This housing holds the roll joint at the end of a robot's forearm, in line with it. Lengths are from its output end.

- The motor, then the gear, go in from the output end. Their flanges are 70 mm across and must seat at 34 mm. Behind them the motor is 57.5 mm across.
- Eight M3 screws on a 64 mm circle come through the flanges and reach 10 mm past that seat.
- Motor wires pass the seat at a radius of 31 mm, in a bundle of about 3 mm.
- Seal: 72 mm outside, from 1 to 4 mm.
- A 58 mm circuit board goes in from behind.
- Forearm: 76 mm outside, shoulder at 112 mm, with a 68 mm spigot 11 mm long. The spigot has eight radial M3 threads and two 4 mm pin holes, 5 mm from the shoulder.
- The next link is 78 mm across.
- Loads: 36 N m of torque, 25 N m of bending.
- 60 a year.

All seats share one axis and only 60 are needed a year, so the part is turned from 6061 tube. A casting would need a pattern and would still be bored throughout.

The gear's bore is 70 mm and ends at a shoulder 34 mm in. That shoulder is 11 mm thick, which gives the eight M3 screws their 10 mm of thread. Its 58.5 mm opening passes the motor, and a 5.5 mm hole at its edge lets the wires through. Behind it the bore opens to 68 mm, which takes both the board and the forearm's spigot.

Outside, it tapers from 79 mm at the next link to 76 mm at the forearm, so both joints look continuous.

At the forearm the wall is 4 mm. An M3 countersink takes 1.9 mm of it and leaves 2.1. The two pins carry 36 / 0.034 / 2 = 530 N each, or 530 / (4 x 4) = 33 MPa on the wall. Bending gives 25,000 / 15,500 = 1.6 MPa, so screws and seats set the wall, not the load.

The model, in FreeCAD:

```python
"""Roll housing. The forearm's flared end, which holds the fourth joint in line. Its axis is z; the output end is z = -50 and the forearm's shoulder z = 62."""

import FreeCAD as App
import Part
from FreeCAD import Vector
from math import cos, radians, sin

CLEAR = {2.5: 2.9, 3: 3.4, 4: 4.5, 5: 5.5, 6: 6.6, 8: 9}
SINK_HEAD = 2.24  # ISO 10642, times the thread
SUNK = 0.25  # countersunk heads lie this far under the surface
LEAD_IN = 0.5


class Joint:
    """One size of joint. Its axis is z, its output points to -z and its neck to +x; the two axes cross at the origin."""

    neck = 78
    out = 50  # to the barrel's output end
    # All that follows lies inside
    ledge = -5  # top of the shoulder that the cartridge is screwed to
    collar_len = 6
    radial_at = 5
    screw = 3
    screws = 8
    pin = 4  # two radial coiled spring pins clock each link and carry its torque; they take up the scatter of drilled holes
    gear = 70
    gear_len = 24
    gear_pcd = 64
    gear_screws = 8
    can = 57.5
    can_flange = 5
    notch = (31.2, 5.5)  # radius and size of the hole that lets the motor lead past the ledge

    face = -out - 1  # where the next link seats
    gear_z = face + collar_len
    can_z = gear_z + gear_len
    seat_z = can_z + can_flange
    seal_seat = gear + 2
    seal_depth = 1 + collar_len / 2


MOTOR_LEAD_ANGLE = 180
FORE_END = 76
FORE_SPIGOT = 68
ROLL_BACK = 62  # the roll housing's rear end
UP = Vector(0, 0, 1)


def polar(r, angle, z=0):
    return Vector(r * cos(radians(angle)), r * sin(radians(angle)), z)


def round_about(d, count, z, start):
    """Places on a cylinder's skin, each with the direction to the axis."""
    angles = [start + 360 * k / count for k in range(count)]
    return [(polar(d / 2, angle, z), polar(-1, angle)) for angle in angles]


def drilled(body, places, d, depth):
    """Drills from each place along its direction; the drill starts 1 mm clear of the surface."""
    return body.cut([Part.makeCylinder(d / 2, depth + 1, p - way, way) for p, way in places])


def countersunk(body, places, d, depth):
    body = drilled(body, places, CLEAR[d], depth)
    head = SINK_HEAD * d / 2 + SUNK
    # 90 degree cones, from 1 mm outside the surface
    return body.cut([Part.makeCone(head + 1, 1, head, p - way, way) for p, way in places])


def turned(*corners):
    """Revolves a section about z. A corner is (diameter, z), or (diameter, z, chamfer)."""
    points = [Vector(c[0] / 2, 0, c[1]) for c in corners]
    cut = []
    for k, (corner, p) in enumerate(zip(corners, points)):
        if len(corner) > 2:
            for q in (points[k - 1], points[(k + 1) % len(points)]):
                cut.append(p + (q - p).normalize() * corner[2])
        else:
            cut.append(p)
    section = Part.Face(Part.makePolygon(cut + [cut[0]]))
    return section.revolve(Vector(0, 0, 0), UP, 360)


def gear_circle(s, z):
    start = 180 / s.gear_screws
    return [(polar(s.gear_pcd / 2, start + 360 * k / s.gear_screws, z), UP) for k in range(s.gear_screws)]


def link_seat(body, s, outside, bore, z):
    """The holes round the recess that takes a link's spigot."""
    wall = (outside - bore) / 2 + 1
    body = countersunk(body, round_about(outside, s.screws, z, 180 / s.screws), s.screw, wall)
    return drilled(body, round_about(outside, 2, z, 90), s.pin, wall)


def lead_notch(body, s):
    radius, d = s.notch
    return drilled(body, [(polar(radius, MOTOR_LEAD_ANGLE, s.seat_z), UP)], d, s.ledge - s.seat_z + 2)


s = Joint
part = turned((s.seal_seat, -s.out, LEAD_IN), (s.neck + 1, -s.out, LEAD_IN), (FORE_END, ROLL_BACK - 10), (FORE_END, ROLL_BACK), (FORE_SPIGOT, ROLL_BACK, LEAD_IN), (FORE_SPIGOT, s.ledge), (s.can + 1, s.ledge),
              (s.can + 1, s.seat_z), (s.gear, s.seat_z), (s.gear, s.seal_depth - s.out), (s.seal_seat, s.seal_depth - s.out))
part = drilled(part, gear_circle(s, s.seat_z), s.screw, s.ledge - s.seat_z)
part = lead_notch(part, s)
part = link_seat(part, s, FORE_END, FORE_SPIGOT, ROLL_BACK - s.radial_at)

result = part
Part.show(result)
```
